The inner thigh shell joins a toy robot's left leg to its hip lever. Places are (back, up from the floor); h runs inward from the joint with the outer shell.

- Hip lever, at (4, 174): shoulder at h 17, then a hexagon 11.5 mm over flats that enters 15 mm.
- Fixed 5 mm steel pin at (22, 174), through your shell and 8 mm beyond the joint: it must stop the leg at ±12°. On it hangs a moving link with an 8.6 mm sleeve, which ends at h 10. The link's blade, 4 mm thick, starts 2 mm beyond the joint, and your shell guides it.
- Shin tongue: −10 to 26 back, face at h 9, 8.75 mm holes at (−2, 119) and (17, 117). Below it the shin's shoulders slope from h 13, at 105 up, to h 18, at 95 up.
- Outer shell: screw bosses end 10 mm beyond the joint, at (−15, 165), (−15, 125), (26, 143); you take the 2.6 mm screws' heads.
- A 5.8 x 4.5 mm plug passes near (−5, 184.5).
- A 24 mm disc at (6, 113).

A child pulls with 50 N at the ankle, (12, 37). 100,000 a year.

The stop load is the hard one: 50 x 137 / 18 = 380 N between the fixed pin and this shell. The pin runs in an arc slot of 18 mm radius, whose ends stop the leg at 12°. A 1.9 mm wall alone would see 380 / (5 x 1.9) = 40 MPa. The slot therefore gets a thick collar inside, which leaves about 5 mm of bearing and 15 MPa. Deeper in, the slot widens to 9.1 mm as a pocket for the link's sleeve, so the pin finds the sleeve at assembly.

The lever's hexagon sits over its full 15 mm in a round boss of 18.4 mm. The socket has 0.15 mm of play and a bevelled mouth.

The piece is moulded in ABS. Deep wells take the screws, and their pillars reach across to the outer shell's bosses. Two 8.5 mm pegs lock the shin. An 8 mm port passes the plug, whose diagonal is 7.3 mm.

The model, in build123d:

```python
"""Left thigh inner. X is back and Y is up from the floor. The half is drawn with h along +Z and mirrored at the end, so the finished piece lies at Z = -h."""

import math
from functools import cache
from build123d import *

WALL = 1.9
DRAFT = 1.5
PIN_DRAFT = 0.6  # bosses, ribs and wells
PLAY = 0.2  # between moulded pieces that move
CUT = Mode.SUBTRACT
PILOT, BOSS, WELL, SEAT = 2.1, 5.5, 5.4, 2.0
LEAD_IN = 0.6  # of bores that are met blind
HIP = (4, 174)
KNEE = (6, 113)
LEG_X, THIGH_X = 46, 42  # parting faces of shin and foot, and of the thigh
STRIDE = 12  # degrees to each side
LINK_OFFSET = 18  # of the parallel link behind the leg
LINK_THICK = 4
LINK_PIN = 5
LINK_SLEEVE, LINK_SLEEVE_HALF = 8.6, 14  # round the link's top eye; a pocket in the thigh keeps it behind the pin's slot
KNEE_PEGS, KNEE_PEG = [(-2, 119), (17, 117)], 8.5  # they lock the knee straight
TONGUE = (-10, 26, 13)  # top of the shin: front, back, half width
WIRE_PORT, WIRE_PORT_D = (-5, 184.5), 8  # it passes a two-way JST PH plug, 5.8 x 4.5
THIGH_SCREWS = [((-15, 165), 10), ((-15, 125), 10), ((26, 143), 10)]
COVER_SCREW, COVER_PEG, COVER_SEAT = (0, 143), (4, 186), 24
KNEE_DISC = 27
KNEE_FACE = {1: 30, -1: 20}
DISC_SEAT = 0.6
HIP_SEAT = 21
HIP_BOLT = 5
HIP_FACE = 17
HIP_KEY, HIP_KEY_LONG, HIP_SOCKET = 11.5, 15, 18.4  # the lever's hexagon, and the thigh's boss round it
THIGH = {1: [(109, -14, 29, 24, 8, 6, 7, 5), (120, -23, 30, 27.5, 11, 8, 8, 7), (146, -24, 35, 29.5, 12, 8, 9, 7), (174, -23, 31, 27.5, 11, 8, 10, 8),
             (186, -20, 28, 26, 10, 8, 11, 9), (195, -13, 21, 23.5, 8, 8, 9, 8), (200.5, -4, 12, 19, 5, 6, 5, 6)],
         -1: [(109, -14, 29, 16, 6, 4, 7, 4), (120, -23, 30, 18.5, 9, 4, 8, 5), (146, -24, 35, 17, 10, 4, 10, 5), (174, -23, 31, 15, 7, 4, 8, 4),
              (186, -20, 28, 15, 6, 4, 7, 4), (195, -13, 21, 15, 5, 4, 5, 4), (200.5, -4, 12, 14, 4, 4, 4, 4)]}


def tan(degrees):
    return math.tan(math.radians(degrees))


def polar(radius, degrees, centre=(0, 0)):
    return (centre[0] + radius * math.cos(math.radians(degrees)), centre[1] + radius * math.sin(math.radians(degrees)))


def facets(y, x0, x1, high, a0, b0, a1, b1, lean=3):
    """A row: the half section at y, x0 to x1 wide, with its corners bevelled a wide and b high."""
    return y, [(x0, 0), (x0 + (high - b0) * tan(lean), high - b0), (x0 + a0, high), (x1 - a1, high), (x1 - (high - b1) * tan(lean), high - b1), (x1, 0)]


def moved_in(net, i, j, inset):
    """Point j of row i, moved so that all facets round it move inward by inset."""
    normals = [(net[a + 1][b + 1] - net[a][b]).cross(net[a + 1][b] - net[a][b + 1]).normalized()
               for a in (i - 1, i) for b in (j - 1, j) if 0 <= a < len(net) - 1 and 0 <= b < len(net[0]) - 1]
    free = Vector(1, 0 < i < len(net) - 1, 0 < j < len(net[0]) - 1)
    move = Vector(0, inset * ((i == 0) - (i == len(net) - 1)), 0)
    for _ in range(12):
        pull = sum((n * (-inset - n.dot(move)) for n in normals), Vector()) / len(normals)
        move += Vector(pull.X * free.X, pull.Y * free.Y, pull.Z * free.Z)
    return net[i][j] + move


def section(corners, blend):
    """A half section through its corners, each blended over that length; without a blend, one flowing curve."""
    poles = [corners[0]]
    for before, corner, after in zip(corners, corners[1:], corners[2:]):
        ends = [corner + (p - corner) * min(blend / (p - corner).length, 0.36) for p in (before, after)]
        poles += [ends[0], corner, ends[1]] if blend else [corner]
    poles.append(corners[-1])
    spans = len(poles) - 2
    return Wire([Edge.make_bspline(poles, [0, 0, *range(spans + 1), spans, spans], 2), Edge.make_line(poles[-1], poles[0])])


def evened(net):
    """Rows at even steps, on curves that pass through the given rows and never overshoot them."""
    if len(net) == 2:
        return net
    steps = [max((b[j] - a[j]).length for j in (0, -1)) for a, b in zip(net, net[1:])]
    rates = [[(q - p) / h for p, q in zip(a, b)] for a, b, h in zip(net, net[1:], steps)]
    slopes = [rates[0], *([Vector(*(2 * u * v / (u + v) if u * v > 1e-12 else 0 for u, v in zip(p, q))) for p, q in zip(a, b)] for a, b in zip(rates, rates[1:])), rates[-1]]
    out, count = [], 2 * len(net)
    for i in range(count):
        s, k = i * sum(steps) / (count - 1), 0
        while k < len(steps) - 1 and s > steps[k]:
            s, k = s - steps[k], k + 1
        t, h = s / steps[k], steps[k]
        out.append([a * ((1 + 2 * t) * (1 - t) ** 2) + p * (t * (1 - t) ** 2 * h) + b * (t * t * (3 - 2 * t)) + q * (t * t * (t - 1) * h)
                    for a, b, p, q in zip(net[k], net[k + 1], slopes[k], slopes[k + 1])])
    return out


def skin(rows, side=1, inset=0.0, blend=0, creases=(), past=1.0):
    """Half a body, lofted along Y through rows and creased at the rows named. It reaches past the parting face, and its ends have draft."""
    net = [[Vector(x, y, z) for x, z in points] for y, points in rows]
    net = [[moved_in(net, i, j, inset) for j in range(len(row))] for i, row in enumerate(net)]
    middle, half, level = (rows[-1][0] + rows[0][0]) / 2, (rows[-1][0] - rows[0][0]) / 2, -(past + inset / 4)

    def wire(row):
        ends = [row[a] + (row[b] - row[a]) * (level / row[b].Z) for a, b in ((0, 1), (-1, -2))]
        return section([Vector(p.X, p.Y - (p.Y - middle) / half * p.Z * tan(DRAFT), p.Z * side) for p in (ends[0], *row[1:-1], ends[1])], blend)

    stops = [0, *(k for k, row in enumerate(rows) if row[0] in creases), len(rows) - 1]
    runs = [[wire(row) for row in evened(net[a:b + 1])] for a, b in zip(stops, stops[1:])]
    flanks = [max((f for f in Solid.make_loft(run, ruled=len(run) == 2).faces() if len(f.edges()) == 4), key=lambda f: f.position_at(0.5, 0.5).Z * side) for run in runs]
    caps = [runs[0][0], runs[-1][-1]]
    rim = [e for f in flanks for e in f.edges() if abs((e @ 0.5).Z - level * side) < 1e-3]
    floor = Face(Wire([*rim, *(w.edges().filter_by(GeomType.LINE)[0] for w in caps)]))
    return Solid(Shell([*flanks, floor, *map(Face, caps)])).fix()


def outline(points, radius=0, grow=0.0, z=0.0):
    """A closed outline at height z, grown all round, with its corners rounded; a point may bring its own radius."""
    corners = [Vector(p[0], p[1], z) for p in points]
    turn = math.copysign(1, sum(a.cross(b).Z for a, b in zip(corners, corners[1:] + corners[:1])))
    pieces = []
    for k, corner in enumerate(corners):
        a, b = (corner - corners[k - 1]).normalized(), (corners[(k + 1) % len(corners)] - corner).normalized()
        out_a, out_b = (Vector(d.Y, -d.X) * turn for d in (a, b))
        mitre, convex = (out_a + out_b) / (1 + a.dot(b)), math.copysign(1, a.cross(b).Z * turn)
        r = points[k][2] if len(points[k]) > 2 else radius
        r = max(r + grow * convex, 0.1) if r else 0
        centre = corner + mitre * (grow - r * convex)
        pieces.append([centre + d * r * convex for d in (out_a, mitre.normalized(), out_b)])
    edges = []
    for piece, following in zip(pieces, pieces[1:] + pieces[:1]):
        edges += [Edge.make_three_point_arc(*piece)] if (piece[0] - piece[2]).length > 1e-6 else []
        edges.append(Edge.make_line(piece[2], following[0]))
    return Wire(edges)


def prism(points, z0, z1, radius=0, draft=0.0, grow=0.0):
    """An outline extruded from z0 to z1; it narrows on the way by the draft."""
    start = outline(points, radius, grow, z0)
    if not draft:
        return Solid.extrude(Face(start), (0, 0, z1 - z0))
    return Solid.make_loft([start, outline(points, radius, grow - abs(z1 - z0) * tan(draft), z1)], ruled=True)


def box(x0, x1, y0, y1, z0, z1, radius=0, draft=0.0, grow=0.0):
    return prism([(x0, y0), (x1, y0), (x1, y1), (x0, y1)], z0, z1, radius, draft, grow)


def post(at, d, z0, z1, draft=0.0):
    """A round post, d across at z0, that narrows toward z1 by the draft."""
    plane, high = Plane((*at, z0), x_dir=(0.6, 0.8, 0), z_dir=(0, 0, z1 - z0)), abs(z1 - z0)
    return Solid.make_cone(d / 2, d / 2 - high * tan(draft), high, plane) if draft else Solid.make_cylinder(d / 2, high, plane)


def turned(profile, at=(0, 0), along="Z", side=1):
    """A profile of (radius, height) revolved about an axis through at. Along X or Y the axis lies in the parting face, and the seam on the far side."""
    axis, seam = {"X": ((1, 0, 0), (0, 0, -side)), "Y": ((0, 1, 0), (0, 0, -side)), "Z": ((0, 0, side), (0.6, 0.8, 0))}[along]
    points = [Vector(*at) + Vector(seam) * r + Vector(axis) * h for r, h in profile]
    return Solid.revolve(Face(Wire.make_polygon(points)), 360, Axis((*at, 0), axis))


def barrel(at, radius, high, bevel, side, inset=0.0, past=2.5):
    """A drum on the parting face with a bevelled edge."""
    r, h, b = radius - inset, high - inset, bevel - 0.6 * inset
    return turned([(0, -past - inset / 4), (r + (h - b + past) * tan(DRAFT), -past - inset / 4), (r, h - b), (r - b, h), (0, h)], at, "Z", side)


def beyond(side, z=0.0):
    """All that lies on the other side of the parting face."""
    return box(-500, 500, -500, 500, z, z - 200 * side)


def union(*solids):
    return solids[0].fuse(*solids[1:]) if solids[1:] else solids[0]


def boss(at, side, tip=0.0, bore=PILOT, d=BOSS, seat=0.0, ledge=0.25, lead=0.25):
    """A tube that stands on the shell's inside and ends at tip above the parting face, with a lead-in. A seat is straight and ends on a ledge; the rest has draft."""
    r, lean = bore / 2, 60 * tan(PIN_DRAFT)
    deep = [(r - ledge - lean, tip + 60), (r - ledge, tip + seat), (r, tip + seat)] if seat else [(r - lean, tip + 60)]
    return turned([(r + lead, tip), (d / 2 - 0.2, tip), (d / 2, tip + 0.2), (d / 2 + lean, tip + 60), *deep, (r, tip + lead)], at, "Z", side)


def funnel(at, bore, mouth, way, lead=LEAD_IN):
    """The lead-in of a bore that runs from its mouth along Z, or against it if way is -1."""
    return turned([(0, mouth - way * 0.1), (bore / 2 + lead + 0.1, mouth - way * 0.1), (bore / 2 - 0.3, mouth + way * (lead + 0.3)), (0, mouth + way * (lead + 0.3))], at)


def pillar(at, side, tip=0.0):
    """The body of a screw well. It meets a boss at tip, and its skirt centres that boss."""
    r = WELL / 2 + 1.4
    return turned([(1.4, tip), (BOSS / 2 + 0.08, tip), (BOSS / 2 + 0.25, tip - 1.2), (r, tip - 1.2), (r + 80 * tan(PIN_DRAFT), tip + 80), (0, tip + 80), (0, tip + SEAT + 1), (1.4, tip + SEAT + 1)], at, "Z", side)


def rib(x0, x1, y0, y1, side, tip=0.0):
    return box(x0, x1, y0, y1, tip * side, (tip + 60) * side, draft=-PIN_DRAFT)


def screwed(screws, side, entered):
    """Screw wells in the half that the screws enter, and bosses in the other."""
    return [pillar(p, side, -meet) if entered else boss(p, side, meet) for p, meet in screws]


def wells(screws, side):
    return [post(p, WELL, (SEAT - meet) * side, (85 - meet) * side, -PIN_DRAFT) for p, meet in screws]


def hollow(form, room, side, inside):
    """The half shell between form and room, with all that stands inside it."""
    over = [f & beyond(side) for f in inside if min(v.Z * side for v in f.vertices()) < -0.01]
    return union(form.cut(beyond(side)).cut(room.cut(*inside)), *over)


def faceted(rows):
    return [facets(*row) for row in rows]


def disc_seat(at, d, face, side, inset=0.0):
    """The shallow recess that locates a blue disc."""
    return post(at, d + 0.2 + 2 * inset, (face - DISC_SEAT - inset) * side, 60 * side, -DRAFT)


@cache
def thigh_skin(inset=0.0, side=1):
    return skin(faceted(THIGH[side]), 1, inset, 4, (120,))


def knee_disc_d(side):
    return KNEE_DISC if side > 0 else KNEE_DISC - 3


@cache
def thigh_form(side, inset=0.0):
    """Side 1 is the outer half, -1 the inner; both are drawn above the parting face."""
    drums = [barrel(KNEE, knee_disc_d(side) / 2 + 1.4, KNEE_FACE[side], 0.8 + 0.6 * inset, 1, inset)]
    if side < 0:
        drums.append(barrel(HIP, 19, HIP_FACE, 1 + 0.6 * inset, 1, inset))
    return union(thigh_skin(inset, side), *drums).cut(disc_seat(KNEE, knee_disc_d(side), KNEE_FACE[side], 1, inset))


def thigh_notches(side):
    """Room for the shin's tongue and for its shoulders below the knee."""
    shift = (LEG_X - THIGH_X) * side
    return [box(TONGUE[0] - 0.5, TONGUE[1] + 0.5, 100, 112, -1, TONGUE[2] + shift + PLAY, draft=0.5),
            prism([(-20, 90), (35, 90), (35, 106), (-20, 106)], -1.5, 21 + shift, draft=1)]


def link_slot(wide, z0, z1, draft):
    """The arc that the link's pin sweeps in the thigh; its ends stop the stride."""
    with BuildPart() as slot:
        with BuildSketch(Plane.XY.offset(z0)):
            SlotArc(Edge.make_three_point_arc(*(polar(LINK_OFFSET, a * (STRIDE - 0.3), HIP) for a in (-1, 0, 1))), wide)
        extrude(amount=z1 - z0, taper=draft)
    return slot.part


def hexagon(at, flats, z0, z1, draft=PIN_DRAFT):
    return prism([polar(flats / 2 / math.cos(math.pi / 6), 60 * k, at) for k in range(6)], z0, z1, draft=draft)


def cover_cup(grow=0.0):
    return post(COVER_SCREW, WELL + 2.8 + 2 * grow, COVER_SEAT - min(grow, 0.5) * (grow > 0.2), 40, -DRAFT)


@cache
def thigh_half(side):
    shift = (LEG_X - THIGH_X) * side
    key_end, pocket = HIP_FACE - HIP_KEY_LONG, LINK_SLEEVE_HALF + shift + PLAY
    inside = [*screwed(THIGH_SCREWS, 1, side < 0), *(boss(p, 1, TONGUE[2] + shift - 3, KNEE_PEG - 3.2, KNEE_PEG) for p in KNEE_PEGS),
              rib(15, 22, 160, 161.6, 1, shift + LINK_THICK / 2 + PLAY)]  # the rib guides the link
    if side > 0:
        inside += [post(HIP, 12.2, HIP_SEAT - 3, 40, -DRAFT), post(COVER_SCREW, 11.6, COVER_SEAT - 1.7, 40, -DRAFT), post(COVER_SCREW, BOSS, 16.5, 24, -DRAFT)]
    else:
        inside += [post(HIP, HIP_SOCKET, key_end, 30, -PIN_DRAFT), link_slot(LINK_SLEEVE + 4, 18, pocket - 4, PIN_DRAFT)]
    with BuildPart() as thigh:
        add(hollow(thigh_form(side), thigh_form(side, WALL), 1, inside))
        add(thigh_notches(side), mode=CUT)
        if side > 0:
            add([post(HIP, HIP_BOLT + PLAY, 17, 40), funnel(HIP, HIP_BOLT + PLAY, HIP_SEAT - 3, 1), post(COVER_SCREW, PILOT, 15, 30), post(COVER_PEG, 3.1, 20, 40)], mode=CUT)
            add([post(HIP, 8.6, HIP_SEAT, 40, -DRAFT), cover_cup(0.15)], mode=CUT)
        else:
            add(wells(THIGH_SCREWS, 1), mode=CUT)
            add([hexagon(HIP, HIP_KEY + 0.15, HIP_FACE + 1, key_end - 1), post(WIRE_PORT, WIRE_PORT_D, 10, 20)], mode=CUT)
            add(hexagon(HIP, HIP_KEY + 1, HIP_FACE + 0.1, HIP_FACE - 0.6, 45), mode=CUT)
            add([link_slot(LINK_PIN + 0.36, 9, 18, PIN_DRAFT), link_slot(LINK_SLEEVE + 0.5, pocket - 5, pocket, PIN_DRAFT)], mode=CUT)
    return thigh.part


shape = thigh_half(-1)
about = Plane.XY

with BuildPart() as other:
    add(shape)
    mirror(about=about, mode=Mode.REPLACE)

result = other.part
```
